Four straight burner legs heat a griddle plate from below. Design the leg. Its axis is y, with zero at mid-length, and z is up.

- Gas and air arrive at y = 0 from one side, through a 20 mm tube with an 18.4 mm bore, joined for good at right angles.
- The leg burns 1.35 kW along its top. Port loading should stay between 6 and 14 W/mm² for a steady flame.
- A spark tip stands 4 mm above the top at y = -109 mm and needs gas within about 1.4 mm of it.
- At the rear, a tab 28 mm wide is fixed on for good. Its underside is 0.8 mm above the axis, from y = 137 to 155 mm.
- Walls of the firebox stand at y = -170 and +155 mm.
- Both ends closed. About 400 °C, outdoors.
- 400,000 a year.

Running at 400 °C outdoors and welded at the side, the leg is stainless steel 304 tube, 20 x 0.8 mm. It is cut, pressed shut at both ends and pierced.

Pressing the ends saves separate caps. Each flat is 14 mm long, 1.6 mm thick and 31 mm wide, so the rear one also gives the 28 mm tab a seat at the right height. The tube is 300 mm long, which leaves 5 mm to the rear wall.

The heat sets the ports: 45 holes of 2 mm are 141 mm², and 1,350 W over that is 9.5 W/mm². At a 5 mm pitch they run from y = -110 to +110 mm, just inside the fully round length. The first lies 1 mm from the spark tip's centre. A 16 mm feed hole in one side sits within the 18.4 mm bore of the supply tube, so the weld goes round outside it.

The part in FreeCAD (millimetres):

```python
"""Flame tube."""

from math import pi
import FreeCAD as App
import Part
from FreeCAD import Vector

TUBE_D, TUBE_WALL, TUBE_FLAT, FLAME_Y = 20, 0.8, 14, (62, 362)
FLAME_L = FLAME_Y[1] - FLAME_Y[0]
PORT_D = 2
PORT_PITCH = 5
FLAME_PORTS = 45
FEED_D = 16
SIDES = (-1, 1)
X_AXIS = Vector(1, 0, 0)


def pressed_end(d, wall, flat):
    """A tube's end pressed shut: from the tip at z = 0 to where it is round again."""
    wide = pi * (d - wall) / 2 + wall

    def transition(inset, radius):
        x, y = wide / 2 - inset, wall - inset
        corners = [(-x, -y), (x, -y), (x, y), (-x, y), (-x, -y)]
        slit = Part.makePolygon([Vector(cx, cy, flat) for cx, cy in corners])
        mouth = Part.Wire(Part.makeCircle(radius, Vector(0, 0, flat + 1.2 * d)))
        return Part.makeLoft([slit, mouth], True)

    return (
        Part.makeBox(wide, 2 * wall, flat, Vector(-wide / 2, -wall, 0))
        .fuse(transition(0, d / 2))
        .cut(transition(wall - 0.1, d / 2 - wall))
    )


round_l = FLAME_L - 2 * (TUBE_FLAT + 1.2 * TUBE_D)
start = Vector(0, 0, -round_l / 2)
tube = (
    Part.makeCylinder(TUBE_D / 2, round_l, start)
    .cut(Part.makeCylinder(TUBE_D / 2 - TUBE_WALL, round_l, start))
    .rotated(Vector(), X_AXIS, 90)
)

end = pressed_end(TUBE_D, TUBE_WALL, TUBE_FLAT)
tube = tube.fuse(
    [
        end.rotated(Vector(), X_AXIS, s * 90).translated(Vector(0, s * FLAME_L / 2, 0))
        for s in SIDES
    ]
)

ports = [
    Part.makeCylinder(
        PORT_D / 2, TUBE_D, Vector(0, (i - (FLAME_PORTS - 1) / 2) * PORT_PITCH, 0)
    )
    for i in range(FLAME_PORTS)
]
feed = Part.makeCylinder(FEED_D / 2, TUBE_D, Vector(), X_AXIS)

result = tube.cut(ports).cut(feed)
Part.show(result)
```
